A bench centrifuge of 0.5 kg stands on three identical feet. Please design the foot.
- It goes from below into a plain 5 mm hole in a plastic floor 2 mm thick, and holds the floor's underside 6.3 mm over the bench.
- There is room 14 mm across under the floor. Above the floor there is room 8 mm across and 8 mm high.
- One foot carries up to 9 N, when the lid is pressed shut.
- An unbalanced rotor shakes the whole unit sideways with 0.6 N, 117 times a second. The unit must not walk.
- A finger on the release button pushes the unit back with up to 5 N. The feet should resist this as far as they can.
- Benches are wet at times with water, detergent or 70% ethanol, at 5 to 40 °C.
- We need 60,000 a year.

The foot has to grip the bench and stay in a plain hole. Natural rubber does both in one piece. It is pressed in a mould, and is soft enough to be stripped out past its own barb.

The neck is 5 mm across and 2 mm long, to match the hole. Above it a 6.4 mm barb overlaps the hole's edge by 0.7 mm all round, and narrows to 4 mm so that it finds its way in. A blind bore about 2 mm wide runs up to the barb. A blunt rod in it can push the barb through from below.

A shoulder 9.5 mm across bears on the floor. The sole is a ring with about 32 mm² of contact, so 9 N gives 9 / 32 = 0.28 MPa.

Against the shaking, friction of 0.6 / 5 = 0.12 is enough. The push on the button needs 5 / 5 = 1.0, which I expect only on a clean, dry bench. On a wet one the user must steady the unit.

CAD program (CadQuery, mm):

```python
"""Foot."""

import cadquery as cq

BASE_Z = 6.3
FLOOR_Z = 8.3
FOOT_D = 9.5
FOOT_NECK = 5

section = (
    cq.Sketch()
    .polygon([
        (0, FLOOR_Z), (1, FLOOR_Z), (1.1, 4.3), (2.4, 3.5), (2.5, 0),
        (FOOT_D / 2 - 0.1, 0), (FOOT_D / 2, BASE_Z),
        (FOOT_NECK / 2, BASE_Z), (FOOT_NECK / 2, FLOOR_Z),
        (3.2, FLOOR_Z), (3.2, FLOOR_Z + 0.5), (2, FLOOR_Z + 2.7), (0, FLOOR_Z + 2.7),
        (0, FLOOR_Z),
    ])
    .vertices(cq.selectors.NearestToPointSelector((FOOT_D / 2, 0, 0)))
    .fillet(0.6)
)

foot = cq.Workplane("XZ").placeSketch(section).revolve(360, (0, 0, 0), (0, 1, 0))

result = foot
```
